- Purpose: enclose the four wire terminals of a 30 A plug, guide the wires in and let the fitter see them.
- Datum: plug axis, z rearward from the mating face.
- Blade holder, in front: ends at z = 14. Diagonal barriers, 1.2 mm thick there, reach z = 16; a central boss to z = 16.2 takes a 3.5 × 13 screw. Sleeves at radius 20.3 mm, 51° and 231°, run to z = 29.7 and taper from 7.4 mm across at z = 14 to 7.0 mm at the end.
- Terminals, every 90° (x outward, y across): plate's outer face x = 18, width 14.6, end z = 26.5, with a tongue 1.5 mm longer at y = -5.5 to 1.5. Screw at y = 0.5, z = 20.5; head 9.5 × 3 mm, driven from outside. Its clamp, open, spans y = -7.3 to 9.2 and x from 8.4; it must not spin at 1.6 N m.
- Wires: to 4.4 mm, parallel to the axis at x = 14, y = 5.15.
- Housing bore: 48.9 mm at z = 29.5.
- Blades push rearward at plugging; 2,000 V; V-0.
- 200,000 yearly.

The fitter has to see the wire, so this is clear polycarbonate, V-0 grade, injection moulded.

Each terminal has its own chamber. The walls leave the clamp room to tilt but not to spin, and a central hub stops it when open. The chamber's roof stands 0.05 mm behind the blade's end and takes the push; a tapered pocket centres the tongue.

Wires enter by funnels that narrow from 8.4 to 4.5 mm. The throat is 0.3 mm narrower than the fully open terminal, so a stripped end then meets no ledge.

The screwdriver windows are 7.2 mm wide, less than the 9.5 mm heads, so the screws can't drop out. They open toward the holder, and the mould needs no slide for them.

Grooves take the holder's barriers with a 2 mm lap, which lengthens the path between poles. Side notches clear the sleeves. The central screw pulls on a 3 mm floor at the bottom of a well.

CAD program (CadQuery, mm):

```python
"""Terminal cover. Four wire chambers round a hub; the rear plate closes them, and grooves between them take the holder's barriers"""

import cadquery as cq
from math import atan, cos, degrees, radians, sin, sqrt, tan

DRAFT, BORE_DRAFT = 0.75, 0.6
WALL = 2.5
THIN_WALL = 1.8
PLAY = 0.2
SLOT_PLAY = 0.15
CLOSE_PLAY = 0.05
REACH = 80  # length of a through cut
BLADE_T = 1.78
PLATE_X = 18
PLATE_END = 26.5
TONGUE_Y = (-5.5, 1.5)
TONGUE_H = 1.5
TERMINAL_Y = 0.5
TERMINAL_Z = 20.5
CLAMP_T = 1.5
COLLAR_H = 1.5
WIRE_GAP = 4.8
ROCK_PLAY = (0.45, 0.8)
HEEL, LIP = (4.8, 1, 55, 1.6), (5.2, 2, 90, 3.4)  # flat from the screw, bend radius, angle and straight length
CLAMP_X = PLATE_X - BLADE_T - WIRE_GAP - CLAMP_T
TERMINAL_SCREW = (4.83, 0.794, 9, 7.2, 9.5, 3)  # No. 10-32
CROWN = 0.6
FACE_T = 3
SCREW_R = 20.3
SCREW_ANGLE = 51
SPLIT_Z = 14
SLEEVE_D = 7.6
BARRIER_T = 1.4
BARRIER_END = 16
COVER_R, COVER_END, CHAMBER_R, CORNER_WALL, WINDOW_W, LEAD_IN = 24.2, 29.5, 23, 3.4, 7.2, 0.4
WELL_FLOOR, CELL_FLOOR, COVER_HOLE = 3, 1.5, 3.9
ENTRY_Y, ENTRY_D, FUNNEL_D, FUNNEL_END, FUNNEL_WALL = 5.15, 4.5, 8.4, 31.5, 1.2
CHAMBER_END = PLATE_END + CLOSE_PLAY
HUB_R, HUB_Z = CLAMP_X - COLLAR_H - SLOT_PLAY, BARRIER_END + PLAY
ENTRY_AT = (PLATE_X - BLADE_T - ENTRY_D / 2, ENTRY_Y)


def slope(length, angle=DRAFT):
    return length * tan(radians(angle))


def flange(flat, radius, angle, leg):
    """How far a flange of the wire clamp reaches from the screw, and how high it stands on the inner face."""
    a = radians(angle)
    return flat + (radius + CLAMP_T) * sin(a) + leg * cos(a), radius * (1 - cos(a)) + leg * sin(a)


def chamber_sides():
    """How far a wire chamber reaches to the heel's side and the lip's, with room for the clamp to rock."""
    draft = slope(CHAMBER_END - SPLIT_Z, BORE_DRAFT)
    return flange(*HEEL)[0] + ROCK_PLAY[0] + draft - TERMINAL_Y, flange(*LIP)[0] + ROCK_PLAY[1] + draft + TERMINAL_Y


def turned(body, angle):
    """The body turned about the cover's axis"""
    return body.rotate((0, 0, 0), (0, 0, 1), angle)


def hub_sketch():
    """The rounded square inside the hub's wall"""
    return cq.Sketch().rect(2 * (HUB_R - THIN_WALL), 2 * (HUB_R - THIN_WALL)).vertices().fillet(1).reset()


def corner_cell(start, end):
    """The hollow between two chambers, open at start"""
    x, y = (side + THIN_WALL - PLAY for side in chamber_sides())
    r = COVER_R - THIN_WALL
    return (
        cq.Workplane("XY", origin=(0, 0, start))
        .moveTo(x, y)
        .lineTo(sqrt(r**2 - y**2), y)
        .threePointArc((r / sqrt(2), r / sqrt(2)), (x, sqrt(r**2 - x**2)))
        .close()
        .extrude(end - start, taper=BORE_DRAFT)
    )


def cover_entries():
    """What opens to the rear: four wire funnels, each narrower than its open pocket, the cover screw's well and two cells"""
    entry = (
        cq.Workplane("XZ")
        .polyline([(0, CHAMBER_END), (ENTRY_D / 2, CHAMBER_END), (FUNNEL_D / 2, FUNNEL_END), (0, FUNNEL_END)])
        .close()
        .revolve(360, (0, 0, 0), (0, 1, 0))
        .translate((*ENTRY_AT, 0))
    )
    entries = (
        cq.Workplane("XY", origin=(0, 0, COVER_END))
        .placeSketch(hub_sketch())
        .extrude(HUB_Z + WELL_FLOOR - COVER_END, taper=DRAFT)
    )
    for angle in (0, 90, 180, 270):
        entries = entries.union(turned(entry, angle))
    for angle in (90, 270):
        entries = entries.union(turned(corner_cell(COVER_END, HUB_Z + CELL_FLOOR), angle))
    return entries


def wire_chamber():
    """One pole's room: the hub stops the open clamp, the skirt the screw's head, and the roof bears on the blade's end"""
    depth, diagonal, (heel, lip) = CHAMBER_END - SPLIT_Z, CORNER_WALL / sqrt(2), chamber_sides()
    head_d, head_h = TERMINAL_SCREW[4:]
    skirt = PLATE_X + head_h - CROWN * (WINDOW_W / head_d) ** 2 + ROCK_PLAY[0]
    chamber = (
        cq.Workplane("XY", origin=(0, 0, SPLIT_Z))
        .polyline([
            (HUB_R, diagonal - HUB_R), (heel + diagonal, -heel), (skirt, -heel), (skirt, sqrt(CHAMBER_R**2 - skirt**2)),
            (sqrt(CHAMBER_R**2 - lip**2), lip), (lip + diagonal, lip), (HUB_R, HUB_R - diagonal),
        ])
        .close()
        .extrude(depth, taper=BORE_DRAFT)
    )
    # lead-in for the clamp's collar
    lead_in = (
        cq.Workplane("XZ", origin=(HUB_R, 0, SPLIT_Z))
        .polyline([(-LEAD_IN, 0), (LEAD_IN, 0), (LEAD_IN, 4 * LEAD_IN)])
        .close()
        .extrude(HUB_R - diagonal - LEAD_IN, both=True)
    )
    # a tapered pocket centres the blade's tongue
    pocket = (
        cq.Workplane("XY", origin=(PLATE_X - BLADE_T / 2, sum(TONGUE_Y) / 2, CHAMBER_END))
        .rect(BLADE_T + 2 * LEAD_IN, TONGUE_Y[1] - TONGUE_Y[0] + 2 * LEAD_IN)
        .extrude(TONGUE_H + PLAY, taper=degrees(atan((LEAD_IN - CLOSE_PLAY) / TONGUE_H)))
    )
    # window for the screwdriver
    window = (
        cq.Workplane("YZ", origin=(skirt - 1, TERMINAL_Y, TERMINAL_Z))
        .moveTo(-WINDOW_W / 2 - PLAY, SPLIT_Z - TERMINAL_Z)
        .lineTo(WINDOW_W / 2 + PLAY, SPLIT_Z - TERMINAL_Z)
        .lineTo(WINDOW_W / 2, 0)
        .threePointArc((0, WINDOW_W / 2), (-WINDOW_W / 2, 0))
        .close()
        .extrude(2 * WALL)
    )
    return chamber.union(lead_in).union(pocket).union(window)


thinning = 2 * slope(SPLIT_Z - FACE_T, BORE_DRAFT)
notch_w = SLEEVE_D - thinning + 2 * SLOT_PLAY
notch = (
    cq.Workplane("XY", origin=(SCREW_R + WALL, 0, SPLIT_Z))
    .slot2D(2 * WALL + notch_w, notch_w)
    .extrude(COVER_END - SPLIT_Z, taper=BORE_DRAFT)
)
cover = (
    cq.Workplane("XY", origin=(0, 0, SPLIT_Z))
    .circle(COVER_R - slope(COVER_END - SPLIT_Z, BORE_DRAFT))
    .extrude(COVER_END - SPLIT_Z, taper=-BORE_DRAFT)
)
funnel = (
    cq.Workplane("XY", origin=(*ENTRY_AT, COVER_END))
    .circle(FUNNEL_D / 2 + FUNNEL_WALL)
    .extrude(FUNNEL_END - COVER_END, taper=DRAFT)
)
for angle in (0, 90, 180, 270):
    cover = cover.union(turned(funnel, angle))
chamber = wire_chamber()
for angle in (0, 90, 180, 270):
    cover = cover.cut(turned(chamber, angle))
for angle in (0, 180):
    cover = cover.cut(turned(corner_cell(SPLIT_Z, CHAMBER_END), angle))
for angle in (SCREW_ANGLE, SCREW_ANGLE + 180):
    cover = cover.cut(turned(notch, angle))
grooves = hub_sketch()
for angle in (45, -45):
    grooves = grooves.rect(REACH, BARRIER_T - thinning + SLOT_PLAY, angle)
cover = cover.cut(
    cq.Workplane("XY", origin=(0, 0, SPLIT_Z))
    .placeSketch(grooves.clean())
    .extrude(HUB_Z - SPLIT_Z, taper=BORE_DRAFT)
)
cover = cover.cut(cover_entries())
cover = cover.cut(cq.Workplane("XY").circle(COVER_HOLE / 2).extrude(REACH))

result = cover
```
